Where a robot's cable bundle passes through the elbow, water and dust must not follow it into the housing.

The bundle runs along the centre of a fixed steel sleeve with a 34 mm bore. Round the bundle a resin plug has already been cast, 30 mm in diameter. It turns with the forearm, up to 310° and back, at no more than 185°/s. Take the sleeve's end face as zero, inward positive: the plug runs from −5 to +7 mm and has a groove, 27.4 mm across at its bottom, from −0.3 to +1.8 mm.

The part closes the ring between sleeve and plug. It has to go on after the harness is made. The connectors on the forearm end, none wider than 19 mm, would each pass through it, but nobody should have to thread nine of them and an air hose through one by one. It must come out again by hand for a cable change. Some grease mist is present. One per robot, 2,000 robots a year.

The seal must open to go round a finished harness, grip a still bore and rub on a turning plug. Soft nitrile rubber does all three and stands grease. It is compression moulded as a small cup and slit through one side.

The outside tapers from 35.2 to 34.8 mm over 10 mm. In the 34 mm bore it is squeezed by at least 0.8 mm in diameter. That shortens its girth by 2.5 mm, far more than the 0.3 mm slit, so the slit shuts tight. The taper also eases it in and out of the mould.

A lip 1.5 mm thick runs in the plug's groove. Its 27 mm bore is smaller than the groove's bottom and shrinks further in the sleeve, so it touches all round. The groove is 2.1 mm wide, so the lip isn't pinched.

Behind the lip the cup opens from 31 to 31.6 mm, to keep most of it off the 30 mm plug.

CAD program (FreeCAD, mm):

```python
"""Elbow cable seal."""

import FreeCAD as App
import Part
from FreeCAD import Vector

ELBOW_SLEEVE_D = 40
SLIT = 0.3
ELBOW_CABLE_SEAL = [(27, 0), (35.2, 0), (34.8, 10, 0.5), (31.6, 10), (31, 1.5), (27, 1.5)]  # its lip runs in the plug's groove


def chamfered(profile):
    """A profile's points (radius, z), with its chamfers."""
    points, out = [Vector(p[0] / 2, 0, p[1]) for p in profile], []
    for before, here, after, row in zip(points[-1:] + points[:-1], points, points[1:] + points[:1], profile):
        out += [here + (other - here).normalize() * row[2] for other in (before, after)] if len(row) > 2 else [here]
    return out


def half_section(profile):
    points = chamfered(profile)
    return Part.Face(Part.makePolygon(points + points[:1]))


seal = half_section(ELBOW_CABLE_SEAL).revolve(Vector(0, 0, 0), Vector(0, 0, 1), 360)
seal = seal.cut(Part.makeBox(ELBOW_SLEEVE_D, SLIT, ELBOW_SLEEVE_D, Vector(0, -SLIT / 2, -ELBOW_SLEEVE_D / 2)))

result = seal
Part.show(result)
```
